Needed: the tile stop for a hand tile cutter, 10,000 a year. The tile's front edge bears on it while a wheel scores toward it, and a sliding ruler is clamped on top.

Datum: deck level, centreline, on the ruler's middle line; x points away from the tile.
- Tile edge at x −55.5. Tiles lie 6 mm above the deck and are 6 to 16 mm thick.
- A 22 x 2 mm wheel runs off the tile. At its furthest its centre is at x −29.5, 19.8 mm up.
- Breaking ridge on the centreline, 3 mm wide and 6 mm high. Pads 5.5 mm thick end at x −29.5.
- Deck holes: 6.6 mm at x 0, y ±51; 5.2 mm at x 13.5, y ±78, in a 3 mm deck.
- Ruler: 32 x 2 mm, sliding along y with its underside at 12 mm, kept square, clamped by an M6 knob at y 68.
- Thrust 200 N; wet grit.
- Tile position readable to 5 mm.

Stop face, scale, ruler guide and locating pegs can all come from one die, so this is an A380 die-casting, powder-coated and then drilled and tapped in a jig. The pegs are masked from the powder: a coat of 0.06 to 0.1 mm would bring them to 5.12 to 5.2 mm, and leave next to no play in their 5.2 mm holes.

The body is 39 x 184 mm, cored from below to 3.5 mm walls with bosses at the screws. From it a plate 4.1 mm thick reaches 36 mm toward the tile. Its underside, at 6.4 mm, clears ridge and pads, and its face meets even the thinnest tile. A 6 mm wide notch, 34 mm long, lets the wheel run off; its mouth is rounded at 9 mm. Lines every 5 mm are cast in the top.

The ruler lies between two lips 32.5 mm apart, which keep it square. The two M6 screws are countersunk, so it slides over them.

Two 5 mm pegs, 156 mm apart, square the fence to the bed. Even alone they would take the thrust at 200 / (2 × 19.6) = 5 MPa.

The model, in CadQuery:

```python
"""Fence."""

import cadquery as cq

SIDES = (-1, 1)
DRAFT, CORE_DRAFT = 1.5, 3  # die castings, outside and in pockets
M6_CLEAR = 6.6
M6_SINK = 13.8  # countersink for ISO 10642
PEG_D = 5
PEG_H = 2.5
PEG_BOSS = 7
TICK_PITCH, TICK_W, TICK_DEEP = 5, 0.6, 0.2
RIDGE_W = 3
RIDGE_H = 6
BOSS_D = 14
FENCE_W = 184
FENCE_HALF = 19.5
FENCE_SEAT = 12
FENCE_LIP = 1.7
SCALE_Z, SCALE_T, NOTCH_W, NOTCH_R = RIDGE_H + 0.4, 4.1, 6, 9
SCALE_L, NOTCH_L = 36, 34  # long enough for the wheel to end its run in the notch at any lever angle
FENCE_SCREW_Y, FENCE_WALL = 51, 3.5
FENCE_PEGS = [(13.5, side * 78) for side in SIDES]
KNOB_Y = 68
FENCE_BOSSES = (-FENCE_SCREW_Y, FENCE_SCREW_Y, KNOB_Y)
RULER_W = 32
RULER_PLAY = 0.25


def mirrored(corners):
    """The corners of one half, and their mirror images."""
    return corners + [(-x, y) for x, y in reversed(corners)]


def fence_casting():
    face, seat = -FENCE_HALF - SCALE_L, RULER_W / 2 + RULER_PLAY
    plan = cq.Sketch().rect(2 * FENCE_HALF, FENCE_W).vertices().fillet(1.5).reset()
    hollow = (
        cq.Sketch()
        .rect(2 * (FENCE_HALF - FENCE_WALL), FENCE_W - 2 * FENCE_WALL)
        .push([(0, y) for y in FENCE_BOSSES])
        .circle(BOSS_D / 2, mode="s")
        .rect(2 * FENCE_HALF, FENCE_WALL, mode="s")
        .reset()
        .vertices()
        .fillet(1.018)  # the draft leaves just enough of it for the 0.6 rim
        .reset()
    )
    outline = [
        (2 - FENCE_HALF, -FENCE_W / 2),
        (2 - FENCE_HALF, FENCE_W / 2),
        (face, FENCE_W / 2),
        (face, NOTCH_W / 2),
        (face + NOTCH_L, NOTCH_W / 2),
        (face + NOTCH_L, -NOTCH_W / 2),
        (face, -NOTCH_W / 2),
        (face, -FENCE_W / 2),
    ]
    scale_plate = (
        cq.Sketch()
        .polygon(outline + outline[:1])
        .vertices(">>X[1]")
        .fillet(2)
        .reset()
        .vertices("<X exc (<Y or >Y)")
        .fillet(NOTCH_R)
        .reset()
        .vertices("<X and (<Y or >Y)")
        .fillet(1.5)
        .reset()
    )

    parting = cq.Workplane("XY", origin=(0, 0, SCALE_Z))
    lower = parting.placeSketch(plan).extrude(SCALE_Z, taper=DRAFT, combine=False).mirror("XY", (0, 0, SCALE_Z))
    upper = parting.placeSketch(plan).extrude(FENCE_SEAT + FENCE_LIP - SCALE_Z, taper=DRAFT, combine=False)
    plate = parting.placeSketch(scale_plate).extrude(SCALE_T, taper=DRAFT, combine=False)

    ruler = (
        cq.Workplane("XZ")
        .polyline(mirrored([(seat, FENCE_SEAT), (seat + 0.2, FENCE_SEAT + 4)]))
        .close()
        .extrude(FENCE_W, both=True)
    )
    pockets = (
        cq.Workplane("XY")
        .placeSketch(hollow)
        .extrude(FENCE_SEAT - FENCE_WALL, taper=CORE_DRAFT)
        .faces(">Z")
        .edges()
        .fillet(0.6)
    )
    ridge = (
        cq.Workplane("YZ")
        .polyline(mirrored([(RIDGE_W / 2 + 1, 0), (RIDGE_W / 2 + 0.5, SCALE_Z)]))
        .close()
        .extrude(FENCE_HALF + 1, both=True)
    )
    fence = lower.union(upper).union(plate).cut(ruler).cut(pockets).cut(ridge)

    boss = cq.Solid.makeCone(PEG_BOSS / 2, PEG_BOSS / 2 + 0.5, FENCE_SEAT - FENCE_WALL)
    peg = cq.Solid.makeCone(PEG_D / 2 - 0.1, PEG_D / 2, PEG_H, cq.Vector(0, 0, -PEG_H))
    for shape in (boss, peg):
        for x, y in FENCE_PEGS:
            fence = fence.union(cq.Workplane(obj=shape.moved(cq.Location(cq.Vector(x, y, 0)))))

    # the ruler's index, on the line of the cut
    index = cq.Workplane("XY", origin=(-FENCE_HALF, 0, FENCE_SEAT + FENCE_LIP - 2 * TICK_DEEP)).box(
        FENCE_HALF, TICK_W, 2 * TICK_DEEP, centered=(True, True, False)
    )
    ticks = (
        cq.Workplane("XY", origin=(0, 0, SCALE_Z + SCALE_T))
        .pushPoints([(face, side * y) for y in range(3 * TICK_PITCH, FENCE_W // 2, 2 * TICK_PITCH) for side in SIDES])
        .rect(12, TICK_W)
        .pushPoints([(face, side * y) for y in range(4 * TICK_PITCH, FENCE_W // 2, 2 * TICK_PITCH) for side in SIDES])
        .rect(22, TICK_W)
        .pushPoints([(-FENCE_HALF - 3, side * y) for y in range(TICK_PITCH, FENCE_W // 2, TICK_PITCH) for side in SIDES])
        .rect(4, TICK_W)
        .extrude(-2 * TICK_DEEP)
    )
    return fence.cut(index).cut(ticks)


result = (
    fence_casting()
    .copyWorkplane(cq.Workplane("XY", origin=(0, 0, FENCE_SEAT)))
    .pushPoints([(0, side * FENCE_SCREW_Y) for side in SIDES])
    .cskHole(M6_CLEAR, M6_SINK, 90)
    .pushPoints([(0, KNOB_Y)])
    .hole(6)  # M6
)
```
